A toy quadcopter is switched on by pressing a small tact switch through its top cover. This part carries the finger's push to the switch. Heights are from the circuit board's top face, on the switch's axis.

- Switch body 4.2 × 2.8 mm and 1.4 mm high; plunger 1.6 mm across, top at 1.9 mm, travel 0.25 mm at 2 N. Its dome provides the return.
- The cover has a 4.9 mm hole with a 0.3 mm lead-in. The collar round it ends at 4.9 mm, and the outer skin is at 6.4 mm.
- The cover's highest point, nearby, is at 6.7 mm. The part stays below that, so that a flat landing on the back does not press it.
- It must stand upright by itself while the cover is lowered over it, never fall out, never be held down by the cover and never touch the board.
- 200,000 a year, from a mould without slides.

The difficulty is assembly: a plain pin would topple before the cover is on. I give the button a skirt that drops over the switch with 0.25 mm of play on each side, so the switch itself holds it upright.

The skirt's rim stays 0.55 mm above the board, which leaves 0.30 mm after a full press. Outside it measures 6.9 × 5.5 mm, so its long ends catch under the cover's collar. The shoulder rests at 4.5 mm, 0.4 mm below that collar, so the cover cannot preload the switch.

The 4.6 mm cap has 0.15 mm of clearance in its hole. Its slightly domed top is at 6.6 mm, 0.2 mm proud of the skin and 0.1 mm under the cover's highest point. A 1.8 mm stem bears on the plunger.

It is moulded in ABS and parted at the skirt's rim, so one core forms the pocket.

The model, in FreeCAD:

```python
"""Button. z = 0 is the shoulder that the canopy traps. Its skirt stands it on the switch while the canopy is lowered over it."""

import math

import FreeCAD as App
import Part
from FreeCAD import Vector

BUTTON_D = 4.6
BUTTON_TOP = 33.0
BUTTON_Z = 30.9
BUTTON_STEM_D = 1.8
SKIRT_PLAY, SKIRT_WALL, SKIRT_LIFT = 0.25, 1.1, 0.55  # the button's skirt round the switch and over the board
BOARD_T, BOARD_Z = 0.8, 25.6
SWITCH_SIZE = (4.2, 2.8, 1.4)
SWITCH_HEIGHT = 1.9
CASE_DRAFT = 0.6


def dome_radius(r, rise):
    return (r**2 + rise**2) / (2 * rise)


def drafted_box(x0, x1, y0, y1, z0, z1, grow):
    """A box whose sides stand further out by grow at z1 than at z0."""
    wires = []
    for z, more in ((z0, 0), (z1, grow)):
        a, b, c, d = x0 - more, x1 + more, y0 - more, y1 + more
        wires.append(Part.makePolygon([Vector(a, c, z), Vector(b, c, z), Vector(b, d, z), Vector(a, d, z), Vector(a, c, z)]))
    return Part.makeLoft(wires, True, True)


def rounded_rectangle(x, y, r, z):
    """A wire at height z, with half sizes x and y and corners of radius r."""
    corners = ((x - r, y - r, 0), (r - x, y - r, 90), (r - x, r - y, 180), (x - r, r - y, 270))
    arcs = [Part.makeCircle(r, Vector(cx, cy, z), Vector(0, 0, 1), a, a + 90) for cx, cy, a in corners]
    edges = []
    for arc, following in zip(arcs, arcs[1:] + arcs[:1]):
        start = arc.valueAt(arc.LastParameter)
        end = following.valueAt(following.FirstParameter)
        edges += [arc, Part.LineSegment(start, end).toShape()]
    return Part.Wire(edges)


def button_pocket():
    """The room for the switch in the button's skirt."""
    rim, (x, y) = BOARD_Z + BOARD_T + SKIRT_LIFT - BUTTON_Z, (size / 2 + SKIRT_PLAY for size in SWITCH_SIZE[:2])
    return drafted_box(-x, x, -y, y, rim, -SKIRT_WALL, -0.04)


top, stem, rim = BUTTON_TOP - BUTTON_Z, BOARD_Z + BOARD_T + SWITCH_HEIGHT - BUTTON_Z, BOARD_Z + BOARD_T + SKIRT_LIFT - BUTTON_Z

# the cone runs on past the dome, which cuts it off at top - 0.2
button = Part.makeCone(BUTTON_D / 2, BUTTON_D / 2 - 2 * 0.03, 2 * (top - 0.2))
radius = dome_radius(BUTTON_D / 2 - 0.03, 0.2)
button = button.common(Part.makeSphere(radius, Vector(0, 0, top - radius)))
button = button.Solids[0]
dome_edge = [e for e in button.Edges if abs(e.CenterOfMass.z - (top - 0.2)) < 0.01]
button = button.makeFillet(0.3, dome_edge)

x, y = (size / 2 + SKIRT_PLAY + SKIRT_WALL for size in SWITCH_SIZE[:2])
inset = -rim * math.tan(math.radians(CASE_DRAFT))
skirt = Part.makeLoft([
    rounded_rectangle(x, y, SKIRT_WALL, rim),
    rounded_rectangle(x - inset, y - inset, SKIRT_WALL - inset, 0),
], True, True)
button = button.fuse(skirt)
button = button.cut(button_pocket())
button = button.fuse(Part.makeCone(BUTTON_STEM_D / 2, BUTTON_STEM_D / 2 + 0.05, -stem, Vector(0, 0, stem)))

result = button
Part.show(result)
```
